This is the floor plate of a welding machine's cabinet. Positions are x, y in mm from the cabinet's outer front left corner.
- It fills the space between the welded walls: x 6 to 859, y 20 to 634. Its edges rest on the base frame.
- M12 bolts hold it to the base at x 50 and 815, y 77.5 and 562.5.
- Two posts, 40 x 60, are welded on at (395, 400) and (825, 400); they carry 30 kg of electrics.
- M8 earth bolts at (130, 225), (730, 470) and (835, 520).
- M4 screws for an air valve at (200, 40) and (200, 90); one M5 for a cable clip at (792.5, 370).
- Nothing can be reached from below once the cabinet is on its base.
- Water hoses run above, and a leak must not stand under the electrics.

60 a year.

Because nobody can hold a nut underneath, every small screw needs its thread in the plate itself. That asks for a thick plate: 10 mm gives the M8 earth bolts more thread than a standard nut's 6.8 mm, and 6 mm would fall short of it. S235 welds to the walls and posts without trouble.

The plate is 853 x 614 mm, laser-cut with its slots, its bolt holes and the 6.8 mm core holes for M8. The core holes for M4 and M5, 3.3 and 4.2 mm, are too small to laser cleanly in 10 mm plate, so the laser only marks them and they are drilled. Then the plate is tapped in a jig. The model still has the threaded holes at their full 8, 4 and 5 mm, not at these core sizes. The four base bolts get 13.5 mm clearance holes, which leave room for a welded frame's errors.

For leaks I cut four slots, each 12 mm wide and 62 mm long: at the rear left, in the middle, toward the front, and under the electrics, centred on (625, 500). The plate is level and has no fall to a single drain, so it needs outlets wherever water must not stand. The electrics reach from x 385 to 835, behind the posts, and none of the other three slots lies beyond x 456. Without the fourth, a leak could stand under the remaining 379 mm. Even with it a level plate keeps a film of water, which has to be wiped up after a leak.

The middle slot lies at y 450, so that it begins 14 mm behind the left post. At y 440 it would begin only 4 mm behind it, where the post's weld runs.

The model, in build123d:

```python
"""Floor."""

from build123d import *

X, Y, Z = Vector(1, 0, 0), Vector(0, 1, 0), Vector(0, 0, 1)
CUT = Mode.SUBTRACT
CLEARANCE = {3: 3.4, 4: 4.5, 5: 5.5, 6: 6.6, 8: 9, 10: 11, 12: 13.5}
COUNTERBORE = {3: 6.5, 4: 8, 5: 10, 6: 11, 8: 15, 10: 17.5, 12: 20}
WIDTH = 865
DEPTH = 640
BASE_TOP = 145
SKID_IN = 18
PAD, PAD_HOLE = (100, 75, 12), 32
LUG_Y = (40 + PAD[1] / 2, DEPTH - 40 - PAD[1] / 2)
CABINET_BOLTS = [(x, y) for x in (SKID_IN + PAD_HOLE, WIDTH - SKID_IN - PAD_HOLE) for y in LUG_Y]
FRONT_WALL = 20
WALL = 6
FLOOR = 10
GLANDS_LEFT = [(105, 172), (225, 172), (70, 1060)]
EARTH_BOLTS = [(130, GLANDS_LEFT[1][0]), (730, 470), (835, 520)]
VALVE_AT = (210, 65)
VALVE_SCREWS = [(-10, -25), (-10, 25)]
MAINS_BUNDLE = 25
CLEAT = (12, 2.2, 1.6, 10)
DRAINS, DRAIN = [(170, 500), (400, 450), (400, 140), (600, 500)], (12, 50)  # slots in the floor let a leak run out; the last lies under the electrics


def facing(at, normal, x_dir=None):
    """A place whose z stands on a face."""
    normal = Vector(normal)
    return Plane(origin=at, x_dir=x_dir or (Y if abs(normal.X) > 0.9 else X), z_dir=normal).location


def spot(place, *point):
    return (place * Pos(*point)).position


def spots(place, points, z=0):
    return [spot(place, u, v, z) for u, v in points]


def level(points, z):
    return [(u, v, z) for u, v in points]


HOME = Location()
FLOOR_CLEAT = facing((770, 370, BASE_TOP + FLOOR), Z, -Y)  # the place of the cable clip, x along the cable


def cleat_screws(cleats, d, piece=HOME):
    """Where cleats of this diameter are screwed to the piece that stands at this place."""
    return [spot(piece.inverse() * cleat, 0, d / 2 + CLEAT[3], 0) for cleat in cleats]


def block(x, y, z, mode=Mode.ADD):
    """A box between limits; a single number is a half width."""
    x, y, z = (sorted(v) if isinstance(v, tuple) else (-v, v) for v in (x, y, z))
    with Locations((x[0], y[0], z[0])):
        Box(x[1] - x[0], y[1] - y[0], z[1] - z[0], align=Align.MIN, mode=mode)


def boss(d, points, way, length, mode=Mode.ADD):
    with Locations(*[facing(p, way) for p in points]):
        Cylinder(d / 2, length, align=(Align.CENTER, Align.CENTER, Align.MIN), mode=mode)


def drill(d, points, way, depth):
    boss(d, points, way, depth, CUT)


def slot(d, points, way, depth, along):
    """Oblong holes, each from its point by the vector along."""
    for point in points:
        with BuildSketch(Plane(facing(Vector(point) + along / 2, way, along)), mode=Mode.PRIVATE) as sketch:
            SlotCenterToCenter(along.length, d)
        extrude(sketch.sketch, depth, mode=CUT)


def clear(m, points, way, depth, sink=0):
    """Clearance holes, counterbored by sink."""
    drill(CLEARANCE[m], points, way, depth)
    if sink:
        drill(COUNTERBORE[m], points, way, sink)


with BuildPart() as p:
    block((WALL, WIDTH - WALL), (FRONT_WALL, DEPTH - WALL), (0, FLOOR))
    clear(12, level(CABINET_BOLTS, 0), Z, FLOOR)
    drill(8, level(EARTH_BOLTS, 0), Z, FLOOR)
    drill(4, spots(Pos(*VALVE_AT), VALVE_SCREWS), Z, FLOOR)
    drill(5, cleat_screws([FLOOR_CLEAT], MAINS_BUNDLE, Pos(0, 0, BASE_TOP)), -Z, FLOOR)
    slot(DRAIN[0], level(DRAINS, 0), Z, FLOOR, DRAIN[1] * X)

result = p.part
```
